Each of two lid clamps on a pressure vessel swings between two end positions, and one fixed stop ends both; 400 stops a year. The stop stands on a 5 mm stainless plate, its centre 23 mm from the clamp's pivot. The clamp's arm passes between 18 and 26 above the plate, and at either end its edge comes to 5 from the stop's centre. The hub beside it has a radius of 13. A hand pushes with 40 N at 82 from the pivot, and the arm touches the stop on a lever of about 14. Solvents are spilled on the plate, whose underside must stay flat.

The hand's 40 N × 82 mm comes down on a 14 mm lever, so the stop takes about 230 N. I turn it from 304 bar, which can be welded to the stainless plate and needs no coating. Its body is 10 mm in diameter, as the arm's end positions ask, and 26 high, level with the arm's top. A 3.5 mm radius on top spares knuckles and cloths and still leaves 4.5 mm of straight side against the arm. Below, an 8 mm spigot sits in the plate. It ends 1 mm short of the underside, which leaves a recess for a plug weld that can be dressed flat. At the spigot, 230 N × 22 mm over 50 mm³ is about 100 MPa, half of the steel's yield.

The model, in build123d:

```python
"""Clamp stop. Plug-welded from under the plate."""

from build123d import *

DECK_Z = 1035
PLATE_T = 5
PLATE_Z = DECK_Z + PLATE_T
LID_Z = 1047
LUG_T = 9
DOG_PAD_H = 2
DOG_Z = LID_Z + LUG_T + DOG_PAD_H
DOG_T = 8
STOP_D = 10
STOP_SPIGOT = 8


def outline(corners, plane=Plane.XY):
    """A sketch through corners; a third number breaks that corner by a chamfer or, if negative, by a radius."""
    with BuildSketch(plane) as sketch:
        Polygon(*[corner[:2] for corner in corners], align=None)
        for u, v, size in (corner for corner in corners if len(corner) == 3):
            vertex = sketch.vertices().sort_by_distance((u, v, 0))[0]
            chamfer(vertex, size) if size > 0 else fillet(vertex, -size)
    return sketch.sketch


high, low = DOG_Z + DOG_T - PLATE_Z, 1 - PLATE_T
with BuildPart() as pin:
    revolve(outline([(0, low), (STOP_SPIGOT / 2, low, 0.5), (STOP_SPIGOT / 2, 0), (STOP_D / 2, 0), (STOP_D / 2, high, -3.5), (0, high)], Plane.XZ), Axis.Z)

result = pin.part
```
